A hoist rope leaves a carriage through a well in its belly, between two long rollers. This plate holds one end of both rollers.

Datum: the rope's resting line, and the belly's underside.
- Roller axles: 120 mm to each side, 45 mm up, each held by an M12 screw. The rollers are 70 mm in diameter.
- Steel side walls, 8 mm thick, stand 99 mm to each side, from 95 mm up. Steel sheets, 3 mm thick, run outwards from under them, with their undersides at 92 mm.
- A rope pulled towards the plate must pass under it. It can come anywhere between the rollers, up to 70 mm high.
- A rope leaving sideways must touch only the rollers.
- Load: 22 kN sideways on one axle, when a log snags.

Mud, bark and rain are normal. 24 a year.

The plate must reach down to two axles yet leave the rope free between them. That makes an arch with two legs, laser-cut from 8 mm S355 and welded to the walls and sheets.

The arch's underside is at 88 mm, 18 mm over the highest rope. Its sides are at 88 mm, just outside the rollers' inner faces at 85 mm. Each leg is 64 mm wide and rounded to 31 mm at its foot. Below the axle it stays inside the roller's 70 mm outline, so a rope bending round the roller never meets the plate's edge.

Where the leg meets the sheet, 47 mm above the axle, 22 kN × 47 mm acts on 8 × 64² / 6 = 5,461 mm³, which gives 189 MPa. That counts on steel behind the leg's whole width. Between the walls the plate rises to 175 mm, for a long weld on both sides. The axle holes are 13.5 mm.

If the legs ended under the sheets, the plate would not carry the 22 kN. Outside the walls each leg would hang from sheet only 3 mm thick, which bends away. That would leave the plate's neck, 19.2 mm wide, between the arch's rounded corner and the foot of the wall. There 22 kN × 41 mm on 8 × 19.2² / 6 = 492 mm³ would give about 1,830 MPa, five times the yield strength of S355.

So each leg runs on past the sheet as a horn, 44 mm wide, up to 175 mm. The wall stands in a 9 mm slot between the horn and the middle of the plate. Both are welded to it through their full 8 mm, since the sums count on the whole thickness.

Over the arch the plate is 87 mm high, and 22 kN × 86.5 mm on 8 × 87² / 6 = 10,092 mm³ gives 189 MPa. The pull itself adds 22 kN on 8 × 87 = 696 mm², or 32 MPa. Together that is about 220 MPa, against a yield strength of 355 MPa. With its top at 135 mm the plate would be only 47 mm high there, and bending alone would give 497 MPa.

Three changes are asked of the neighbours' designers:
- Each sheet needs a corner cut out at both ends, beside the wall, 54 mm wide and 8 mm long. The leg passes there.
- At the well's far end a sloping cover sheet must be cut 6 mm shorter, so that it ends against the plate's face.
- One side wall's end slopes back there too, from 135 mm up, and would leave the top of the plate and its horn with nothing to be welded to. That end must go straight up to 175 mm before it slopes.

The part in CadQuery (millimetres):

```python
"""Mouth plate. It carries one end of both long rollers. Its legs stay inside their outline, and the rope passes under its arch. Each leg runs on upward as a horn outside the wall."""

import cadquery as cq

TUBE = 30
TOWER_X = 57
BAY_X = TOWER_X + TUBE
ROPE_X = -20
SPINE = 8
SPINE_X = BAY_X - SPINE
WELL_Z = 95
MOUTH_AT = (120, 45)
MOUTH_PLATE, MOUTH_LEG, MOUTH_ARCH, MOUTH_TOP, MOUTH_SLOT = 8, 32, 88, 175, 9  # the walls stand in the slots
CLEARANCE = {3: 3.4, 4: 4.5, 5: 5.5, 6: 6.6, 8: 9, 10: 11, 12: 13.5, 16: 17.5}


def slab(corners, thickness):
    """A polygon plate; a third number rounds that corner."""
    body = cq.Workplane("XY").polyline([corner[:2] for corner in corners]).close().extrude(thickness)
    for corner in corners:
        if len(corner) == 3:
            u, v, radius = corner
            body = body.edges(cq.selectors.NearestToPointSelector((u, v, thickness / 2))).fillet(radius)
    return body


(x, z), inner = MOUTH_AT, SPINE_X - ROPE_X
half = [(x - MOUTH_LEG, MOUTH_ARCH, 20), (x - MOUTH_LEG, z - MOUTH_LEG, MOUTH_LEG - 1), (x + MOUTH_LEG, z - MOUTH_LEG, MOUTH_LEG - 1), (x + MOUTH_LEG, MOUTH_TOP, 4),
        (inner + MOUTH_SLOT, MOUTH_TOP), (inner + MOUTH_SLOT, WELL_Z), (inner, WELL_Z), (inner, MOUTH_TOP)]
plate = slab(half + [(-c[0], *c[1:]) for c in half[::-1]], MOUTH_PLATE)

result = (
    plate.faces(">Z")
    .workplane(origin=(0, 0, 0))
    .pushPoints([(-x, z), (x, z)])
    .hole(CLEARANCE[12])
)
```
